Two stacked plates are clamped by a jaw at each end; this is the one that also carries the stop of the lock. Datum: the point on the spindle axis where the plates' ramps would meet, X outward, Z toward the tool.
- Ramps: 20° from Z on both plates, beginning 1.65 mm each side of the parting plane, with a flat 0.6 mm inside the datum between them
- Guide: notch 22 mm wide; the tool face is at Z +10
- Spindle: M8 left-hand on X; its end is at X 15.4; the jaw opens 4.9 mm outward from its locked position
- Stop: bought 4 x 6 mm spring pin at X 3 when locked, running in a 2 mm keeper whose near face is at Z −9.7; 2,700 N
- 12.2 kN along the spindle, greased with MoS2 paste, 25,000 lockings
- The tool plate is pushed on by hand past the open jaw
- 800 a year

With 12.2 kN on a thread and sliding ramps, the jaw is 42CrMo4. It is milled and tapped, its vee is hardened and ground, and phosphate holds the paste.

The vee follows the 20° ramps. Its root has a 4.5 mm radius that ends 1.54 mm from the parting plane, just before the ramps begin at 1.65 mm, so the radius never touches and the flanks carry the load. A height of 19 mm leaves 0.2 mm to the keeper and 0.5 mm to the tool face. At 21.7 mm wide, the jaw slides in its notch but can't turn.

The back is 10.5 mm from the root, flush with the spindle when open, and gives the M8 thread 1.3 diameters. The lip toward the tool slopes at 45° and steers the plate in. The pin's hole is 3.8 mm deep: the pin then ends level with the keeper's far face, and 1.7 mm of steel remains to the thread, or 0.5 mm under the point of a 118° drill.

The model, in build123d:

```python
"""Left jaw."""

import math
from build123d import *

EDGE = 0.3  # broken edges and the mouths of plain holes
NOTCH_W = 22  # end notches, which guide the jaws
RAMP_ANGLE = 20
RAMP = math.tan(math.radians(RAMP_ANGLE))
THREAD_MOUTH = {3: 3.4, 5: 5.5, 6: 6.5, 8: 8.6}
SPINDLE_D = 8  # M8, left-hand in this jaw
JAW_W = NOTCH_W - 0.3  # passes the coated notches of both plates
JAW_H = 19
JAW_T = 10.5
JAW_ROOT_R = 4.5
JAW_EDGE = 0.2
JAW_LIP = JAW_H / 2 / (1 + RAMP)  # height at which the 45 degree lead-in meets the ramp
STOP_PIN_D = 4  # spring pin ISO 8752, in a drilled hole
STOP_PIN_DEPTH = 3.8
STOP_PIN_X = 3  # from the root of the vee
JAW_PROFILE = [(JAW_T, -JAW_H / 2), (JAW_T, JAW_H / 2), (0, JAW_H / 2), (-JAW_LIP * RAMP, JAW_LIP), (0, 0), (-JAW_H / 2 * RAMP, -JAW_H / 2)]


def back_face(z):
    """Work plane on a face that looks along -z; its local y is the piece's -y."""
    return Plane((0, 0, z), x_dir=(1, 0, 0), z_dir=(0, 0, -1))


def jaw_blank():
    """The vee jaw with its M8 thread; the lip toward the tool has a lead-in."""
    with BuildPart() as jaw:
        with BuildSketch(Plane.XZ) as profile:
            Polygon(*JAW_PROFILE, align=None)
            fillet(profile.vertices().sort_by_distance((0, 0, 0))[0], JAW_ROOT_R)
            along = profile.vertices().sort_by(Axis.X)
            chamfer([along[0], along[-1], along[-2]], JAW_EDGE)
        extrude(amount=JAW_W / 2, both=True)
        flanks = jaw.edges().group_by(Axis.Y)
        chamfer(flanks[0] + flanks[-1], JAW_EDGE)
        with Locations(Plane.YZ.offset(JAW_T)):
            CounterSinkHole(SPINDLE_D / 2, THREAD_MOUTH[SPINDLE_D] / 2, JAW_H, 90)
    return jaw.part


with BuildPart() as jaw:
    add(jaw_blank())
    with Locations(back_face(-JAW_H / 2)), Locations((STOP_PIN_X, 0)):  # seat of the stop pin
        CounterSinkHole(STOP_PIN_D / 2, STOP_PIN_D / 2 + EDGE, STOP_PIN_DEPTH, 90)

result = jaw.part
```
